This part holds the seat of a non-return valve between the barrel and head of a 20.7 bar hand pump. Measure from the head's shoulder, positive towards the barrel.

- Head: an 8.6 mm bore, 5 mm deep, in front of the shoulder; a 13.2 mm socket behind it.
- Barrel: its end face clamps at +2 mm. Its mouth is 10.2 mm across and 4.7 mm deep.
- Piston: comes to +8 mm. Air left between it and the seat is lost, so that space must be small.
- Poppet: a 4.8 mm head with its face at -0.1 mm, a 2 x 1 O-ring in front of the face, and a 1.6 mm nose reaching +2.4 mm. It backs off 1.1 mm and closes on a 90° cone.
- Static rings: 7 x 1 in the head, 7.5 x 1.5 in the barrel.
- Thrust: 169 N towards the head or 120 N towards the barrel.
- Quantity: 50,000 a year.

One turned brass piece carries the seat and both static seals, and the barrel's own thread clamps it. A 13 mm flange, 2 mm thick, takes the thrust either way.

The nose is 8.5 mm across, with a 7 mm groove. The plug is 10.1 mm, with a 7.8 mm groove. Both leave their rings 80% of the cord, a 20% squeeze.

The plug reaches +6.5 mm and fills the barrel's mouth to within 1.5 mm of the piston. Behind the seat the passage narrows from 2.5 to 1.5 mm, so its last 3.4 mm hold only 6 mm³ of trapped air.

The 90° cone runs from 5.2 down to 2.5 mm. The poppet's ring meets it first, and under pressure its metal head lands on it too. The 5.2 mm bore in front leaves 0.2 mm round the head for air. Nose and seat are cut in one set-up, so they run true to each other. Free-cutting brass gives a clean seat without plating.

The model, in CadQuery:

```python
"""Check body."""

import math
import cadquery as cq

EDGE = 0.2
RELIEF_W = 1.5
PORT_RING = (7, 1)
SEAL_PLAY, SEAL_LAND = 0.1, 0.8  # a spigot's clearance in a bore that takes an O-ring, and its length ahead of the ring
PORT_SEAL_D = 8.6
PLUG_BORE = 10.2
SEAT_D = 5.2
CHECK_NOSE_L, CHECK_FLANGE_D, CHECK_FLANGE_L, PLUG_L, PLUG_GROOVE_D, PLUG_GROOVE_W = 3.8, 13, 2, 4.5, 7.8, 2
SEAT_Z, SEAT_HOLE_D, SEAT_HOLE_TO, INLET_D = -0.2, 2.5, 2.8, 1.5
PLUG_END = CHECK_FLANGE_L + PLUG_L
PLUG_GROOVE_Z, CHECK_GROOVE_Z = PLUG_END - SEAL_LAND - PLUG_GROOVE_W, SEAL_LAND - CHECK_NOSE_L


def turned(*points):
    """Solid turned about z, its half section through points (diameter, z)."""
    return (
        cq.Workplane("XZ")
        .polyline([(d / 2, z) for d, z in points])
        .close()
        .revolve(360, (0, 0), (0, 1))
    )


def steps(z, *rounds):
    """Solid of rounds (diameter, to z), one after the other from z."""
    points = [(0, z)]
    for d, to in rounds:
        points += [(d, points[-1][1]), (d, to)]
    return turned(*points, (0, points[-1][1]))


def point_length(d):
    return d / 2 / math.tan(math.radians(59))


def seat(hole_d, z, way):
    """Points (diameter, z) of a valve's cone."""
    return [(SEAT_D, z), (hole_d, z + way * (SEAT_D - hole_d) / 2)]


def cone(points):
    return turned((0, points[0][1]), *points, (0, points[-1][1]))


nose_d, plug_d = PORT_SEAL_D - SEAL_PLAY, PLUG_BORE - SEAL_PLAY
body = (
    steps(-CHECK_NOSE_L, (nose_d, CHECK_GROOVE_Z), (PORT_RING[0], CHECK_GROOVE_Z + RELIEF_W), (nose_d, 0), (CHECK_FLANGE_D, CHECK_FLANGE_L),
          (plug_d, PLUG_GROOVE_Z), (PLUG_GROOVE_D, PLUG_GROOVE_Z + PLUG_GROOVE_W), (plug_d, PLUG_END))
    .faces("<Z or >Z").edges().chamfer(EDGE)
    .cut(cone([(SEAT_D, -CHECK_NOSE_L), *seat(SEAT_HOLE_D, SEAT_Z, 1), (SEAT_HOLE_D, SEAT_HOLE_TO),
               (INLET_D, SEAT_HOLE_TO + point_length(SEAT_HOLE_D - INLET_D)), (INLET_D, PLUG_END)]))
)

result = body
```
